Rear bumper of a small remote-controlled vehicle that gets reversed into walls and kerbs.

Measured from the ground below the middle of the axle housing's end face, x outward from the vehicle:
- The end face is flat at x 0, reaches to y ±46 and up to height 95.
- A 6 mm tongue stands out at its foot, with its top at height 51. It has 4.5 mm holes at x 10 and 23, y ±32, for M4 screws from below.
- The rear tyres span y 130 to 204 on each side and reach to x −12. They must stay free.
- The bumper must cover most of both tyres, within x 45 and height 110.
- 100 N inward anywhere along it.
- Frost, sun, mud. 100 a year, with little money for tools.

A bar 380 mm wide covers both tyres to within 14 mm of their outer faces. Solid, it would be heavy; printed at this size, it would be dear. Rotational moulding in HDPE gives a closed hollow bar with 3 mm walls from a simple mould.

The back face bears on the axle housing up to 46 mm from the middle, so a blow at the tip has a 144 mm lever. That is 14.4 N·m on a box 37.5 deep and 50 high, with a section modulus of 5,600 mm³, or 2.6 MPa.

Behind the tyres the back face steps 4 mm inward and still leaves 8 mm of air. The bar gets shallower towards its ends, from 37.5 to 25 mm, and its underside rises from 52 to 65 mm.

A 3 mm HDPE wall holds no thread, so four 6 mm holes take M4 rivet nuts. Their 1 mm heads sit on the tongue.

CAD program (CadQuery, mm):

```python
"""Rear bumper.

x points outward and z up from the ground, as in the brief, but the axle housing's end face lies at x = END_X, not at x 0.
"""

import cadquery as cq

END_X = 239
BUMPER_R, BUMPER_LOW = 2.5, 52
BUMPER_WALL = 3
RIVET_HOLE = 6
TONGUE_SCREW_Y = 32
REAR_BUMPER = ((65, END_X, 276.5, BUMPER_LOW, 102), (94, 235, 272, 54, 102), (166, 235, 263, 61, 103), (190, 235, 260, 65, 98))
SIDES = (-1, 1)
BUMPER_SCREWS = [(x, side * TONGUE_SCREW_Y) for x in (249, 262) for side in SIDES]


def beam(rows, wall):
    """A bumper through its sections, or with a wall the room inside it."""
    *inner, (tip, x0, x1, z0, z1) = rows
    ends = [(tip - wall, x0, x1, z0, z1)] if wall else [(tip - 1.5, x0, x1, z0, z1), (tip, x0 + 1.2, x1 - 1.2, z0 + 1.2, z1 - 1.2)]
    half = [*inner[:-1], (inner[-1][0] - wall / 3, *inner[-1][1:]), *ends]
    sections = [
        cq.Sketch()
        .rect(x1 - x0 - 2 * wall, z1 - z0 - 2 * wall)
        .vertices()
        .fillet(0.5 if wall else BUMPER_R)
        .reset()
        .moved(cq.Location(((x0 + x1) / 2, (z0 + z1) / 2, -y)))
        for y, x0, x1, z0, z1 in [(-row[0], *row[1:]) for row in half[::-1]] + half
    ]
    return cq.Workplane("XZ").placeSketch(*sections).loft(ruled=True)


rivet_holes = (
    cq.Workplane("XY", origin=(0, 0, BUMPER_LOW))
    .pushPoints(BUMPER_SCREWS)
    .circle(RIVET_HOLE / 2)
    .extrude(2 * BUMPER_WALL)
)

result = (
    beam(REAR_BUMPER, 0)
    .cut(beam(REAR_BUMPER, BUMPER_WALL))
    .cut(rivet_holes)  # for rivet nuts
)
```
